Background: an adjusting stud hangs from this piece and holds up the rear of a press's toggle linkage.

What it must do:
- Span two upright steel plates, each 8 mm thick, with 40 mm between them. It rests on their top edges, where each has an M4 thread on its centre line.
- Carry 2.6 kN downwards from a ball seat, 24 mm across, that stands on its top over the centre. When the press is open, about 150 N pushes up instead.
- Let the 12 mm stud through. The stud leans up to 1.6° fore and aft about a point 18.3 mm above the top face.
- Serve as a stop: two 6 mm thick arms rise against the underside, 13.4 to 19.4 mm either side of centre and about 9 mm behind it.

Wires pass outside, so keep within 66 mm across. Yearly need: 400.

The main load presses the bridge onto the plates, so it can be a plain flat bar with two M4 screws that only locate it and take the small upward push. It is laser-cut from 8 mm S355 and zinc-plated.

It measures 62 mm across, which covers both plates with 3 mm to spare at each end, and 36 mm fore and aft. That length puts metal over the arms' stopping point, 9 mm behind the centre.

The stud's hole is 14 mm. At the underside, 26.3 mm below the ball's centre, a lean of 1.6° moves the stud 0.7 mm, and the hole leaves 1 mm.

The weakest section is through this hole: 22 mm of width, 8 mm thick. With the load taken as a point and the span as 48 mm between plate centres, the bending is 31 Nm and the stress 133 MPa. That leaves a factor of more than 2.5 to yield.

The model, in CadQuery:

```python
"""Bridge."""

import cadquery as cq

SIDES = (-1, 1)
CLEAR = {3: 3.4, 4: 4.5, 6: 6.6, 8: 9, 10: 10.5}  # clearance holes, by thread
ARM_X = 20
ARM_T = 8
BRIDGE = (62, 36)
BRIDGE_T = 8
BRIDGE_HOLE = 14

BRIDGE_SCREWS = [(s * (ARM_X + ARM_T / 2), 0) for s in SIDES]

result = (
    cq.Workplane("XY")
    .box(*BRIDGE, BRIDGE_T, centered=(True, True, False))
    .edges("|Z")
    .fillet(3)
    .faces(">Z")
    .workplane(origin=(0, 0, 0))
    .hole(BRIDGE_HOLE)
    .pushPoints(BRIDGE_SCREWS)
    .hole(CLEAR[4])
)
```
